A leg arm of 3 mm pine turns ±28° under the plywood body of a small robot, on a fixed upright steel bolt of 3.175 mm. The bolt's 5.6 mm head is below the arm and a friction sleeve above the body holds it up. Design the bearing between them. The arm has a 5 mm hole for it.

The foot, 56.5 mm out from the bolt, pushes up with 1.35 N and can drag outward with as much, 49.5 mm below the body, so the arm pries against the body, whose edge is 5 mm outside the bolt. The sleeve slips at about 35 N. The wood of the arm must not rub on body or head. Keep the gap between arm and body under 1 mm. It runs dry, and 120 are needed each year.

It runs dry against steel and plywood, so I turn it from acetal bar.

The flange sets how hard the leg pulls on its bolt. At 10 mm across it reaches the body's edge, and the pull is at most 1.35 x (51.5 + 49.5)/5 = 27 N. With a 6 mm flange it would be 1.35 x (53.5 + 49.5)/3 = 46 N, and the sleeve slips at 35. The flange is 0.5 mm thick and also serves as the washer.

The body is 5.08 mm outside, a 0.08 mm press in the arm's hole, and 3.1 mm long. Its end therefore stands 0.1 mm out of the arm, and the bolt's head runs on acetal, not wood.

The bore is reamed to 3.3 mm. I expect the press to close it by some 0.07, which leaves about 0.05 mm on the bolt. A 0.2 mm chamfer leads it into the hole.

The part in CadQuery (millimetres):

```python
"""Hip bush. Its flange runs under the deck and its end on the bolt's head, so that no wood of the arm rubs"""

import cadquery as cq

STRIP_T = 3
PLAY = 0.1  # by which the bush's end stands out of the arm, toward the bolt's head
FLANGE_T, LEAD_IN = 0.5, 0.2  # the flange, which is also the washer, and the chamfer at the other end
HIP_SEAT, HIP_PRESS = 5, 0.08  # for the acetal bush in the arm
HIP_BUSH_BORE = 3.3  # as reamed; the press closes it to 3.23 along the grain, which leaves 0.05 on a full-size bolt
HIP_FLANGE = 10  # out to the deck's edge, where it takes the leg's tilt


def flanged_bush(bore, outside, length, flange):
    """Upside down from its place in the robot: the flange's outer face on z = 0, the bush's own body upward."""
    return (
        cq.Workplane("XY")
        .circle(flange / 2)
        .extrude(FLANGE_T)
        .faces(">Z")
        .workplane()
        .circle(outside / 2)
        .extrude(length)
        .faces(">Z")
        .edges()
        .chamfer(LEAD_IN)
        .faces(">Z")
        .workplane()
        .hole(bore)
    )


HIP_BUSH = (HIP_BUSH_BORE, HIP_SEAT + HIP_PRESS, STRIP_T + PLAY, HIP_FLANGE)

result = flanged_bush(*HIP_BUSH)
```
